An air cylinder that helps to lift a motion platform swings in two pillow blocks at floor level. This part carries them. Origin: machine axis on the floor; x outward, y sideways, z up, in mm.
- The pillow blocks' feet, 165 × 48, lie at z = 35, centred on x = 1125, y = ±122. Each has two M14 screws, 121 apart along x, that reach 15.5 below the foot's seat.
- Below is a steel floor plate, top at z = 20. It starts at x = 1100, is 310 wide up to x = 1200 and 840 wide beyond. It can be tapped.
- A casting starts at x = 1280.
- The cylinder presses down and outward with up to 9.8 kN, 18° from upright.
- Indoor hall; 108 are needed a year.

The pillow blocks reach 58 mm further in than the floor plate, so something must bridge the overhang and give their screws a thread. The heights leave exactly 15 mm, and a laser-cut S355 plate of that thickness does it, with the M14 threads tapped right through, a little over one diameter deep.

Half of the 9.8 kN may press on the inner screws, 35.5 mm beyond the plate's edge. That is 174 N m on a section 320 wide and 15 thick: 14.5 MPa. The plate runs from x = 1035 to 1272, which keeps 8 mm to the casting and leaves room behind the pillow blocks for two of its four M10 screws. The other two sit between the blocks. The outer M14 tips come half a millimetre through, so the floor plate needs clearance holes under them.

The part in CadQuery (millimetres):

```python
"""Cylinder pad. x and y are the machine's; z = 0 is the pad's underside, 20 above the floor."""

import cadquery as cq

CLEAR = {3: 3.4, 4: 4.5, 5: 5.5, 6: 6.6, 8: 9, 10: 11, 12: 13.5, 14: 15.5, 16: 17.5, 20: 22}


def both_sides(points):
    """The points, and their mirror images across x in reverse order: half an outline gives the whole."""
    return list(points) + [(x, -y) for x, y in reversed(points) if y]


FLOOR_CORNER = 12
PAD_T, PAD_FROM, PAD_TO, PAD_HALF = 15, 1035, 1272, 160
PAD_SCREWS = both_sides([(1130, 70), (1245, 120)])  # M10
PILLOW_BOLTS = 121
PILLOW_Y = 122
PIVOT_R = 1125

PILLOW_FEET = both_sides([(PIVOT_R + k * PILLOW_BOLTS / 2, PILLOW_Y) for k in (-1, 1)])

pad = (
    cq.Workplane("XY")
    .center((PAD_FROM + PAD_TO) / 2, 0)
    .rect(PAD_TO - PAD_FROM, 2 * PAD_HALF)
    .extrude(PAD_T)
    .edges("|Z")
    .fillet(FLOOR_CORNER)
)
top = cq.Workplane("XY", origin=(0, 0, PAD_T))
pad = pad.cut(top.pushPoints(PAD_SCREWS).circle(CLEAR[10] / 2).extrude(-PAD_T))
pad = pad.cut(top.pushPoints(PILLOW_FEET).circle(14 / 2).extrude(-PAD_T))

result = pad
```
